Both ends of a driverless carrier need a soft edge that feels a touch anywhere along it, corners included. The feeling is done by an air tube of 6 mm outside diameter, joined to a pressure switch: squeeze the tube and the vehicle stops.

It goes on the rim of the cast base, a band from 25 to 40 mm above the floor that leans in 2 degrees toward the top. In plan the rim is an arc of 393 about the vehicle's centre, with corner radii of 123 and sides 301 from the centreline. It keeps this shape as far back as 171 mm from the middle; behind that the base widens. A notch 10 wide through the rim, 140 to the left of the middle as one looks outward, lets in the hose that joins the tube to its switch. A cover starts at 40. Covers reach 393 ahead and 309 to the side, and must not be touched first. Stay 15 mm off the floor.

The ends are alike: 3,000 pieces a year.

I make a channel of EPDM, which stays soft and stands up to floor cleaners. It is compression moulded over a core that forms its back.

The outside follows the rim at an even distance, with an arc of 405 and sides at 313, so it stands 12 ahead of the covers and 4 beside them. It runs from 21 to 40 above the floor, with outer edges rounded by 8, and ends 172 from the vehicle's middle, just before the base widens.

A groove 7 high in its back holds the tube from end to end, round both corners. About 5.5 mm of rubber lies in front of the tube, and the rim backs it on all but the notch's 10 mm, so a push squeezes the tube instead of moving it.

A lip 4 thick reaches 14 under the base. It adds glue area and keeps a floor edge from peeling the strip off.

CAD program (CadQuery, mm):

```python
"""Bumper. A rubber channel, bonded to the base's rim and by a lip to its underside. The air tube fills its groove from end to end, so that a touch squeezes it."""

import math
import cadquery as cq

body_r = 392
lean = 2  # the sides lean in by this angle
floor_z = 25
rim_z = 40
waist_z = 66
bumper_r, bumper_half, bumper_corner, bumper_z, bumper_h, bumper_end = 405, 313, 135, 21, 19, 172
air_tube_d = 6
bumper_lip = 14


def slope(angle):
    return math.tan(math.radians(angle))


def polar(r, angle, about=(0, 0)):
    return about[0] + r * math.cos(math.radians(angle)), about[1] + r * math.sin(math.radians(angle))


def barrel(radius, half, corner, z=0):
    """Two straight sides closed by an arc at each end, with rounded corners."""
    angle = math.degrees(math.asin((half - corner) / (radius - corner)))
    centre = polar(radius - corner, angle)
    x, y = polar(radius, angle)
    mid_x, mid_y = polar(corner, (angle + 90) / 2, centre)
    side_x = centre[0]
    return (
        cq.Workplane("XY", origin=(0, 0, z))
        .moveTo(x, -y)
        .threePointArc((radius, 0), (x, y))
        .threePointArc((mid_x, mid_y), (side_x, half))
        .lineTo(-side_x, half)
        .threePointArc((-mid_x, mid_y), (-x, y))
        .threePointArc((-radius, 0), (-x, -y))
        .threePointArc((-mid_x, -mid_y), (-side_x, -half))
        .lineTo(side_x, -half)
        .threePointArc((mid_x, -mid_y), (x, -y))
        .close()
    )


def inset_at(z):
    return (z - waist_z) * slope(lean)


def rim_plan(inset, z):
    """The base's outline, which keeps one distance from the bumpers' all round."""
    back = bumper_r - body_r + inset
    return barrel(bumper_r - back, bumper_half - back, bumper_corner - back, z)


def rim_hull(low, high, depth=0):
    wires = [rim_plan(inset_at(z) + depth, z).val() for z in (low, high)]
    return cq.Workplane(obj=cq.Solid.makeLoft(wires, True))


def bumper_groove():
    return rim_plan(inset_at(rim_z) - air_tube_d - 0.6, bumper_z + (bumper_h - air_tube_d) / 2).extrude(air_tube_d + 1)


result = (
    barrel(bumper_r, bumper_half, bumper_corner, bumper_z)
    .extrude(bumper_h)
    .faces("|Z")
    .edges()
    .fillet(8)
    .cut(rim_hull(floor_z, rim_z + 1))
    .cut(rim_hull(bumper_z - 1, floor_z + 1, bumper_lip))
    .cut(bumper_groove())
    .intersect(cq.Workplane("YZ", origin=(bumper_end, 0, 0)).rect(2 * bumper_r, 2 * bumper_r).extrude(bumper_r))
)
```
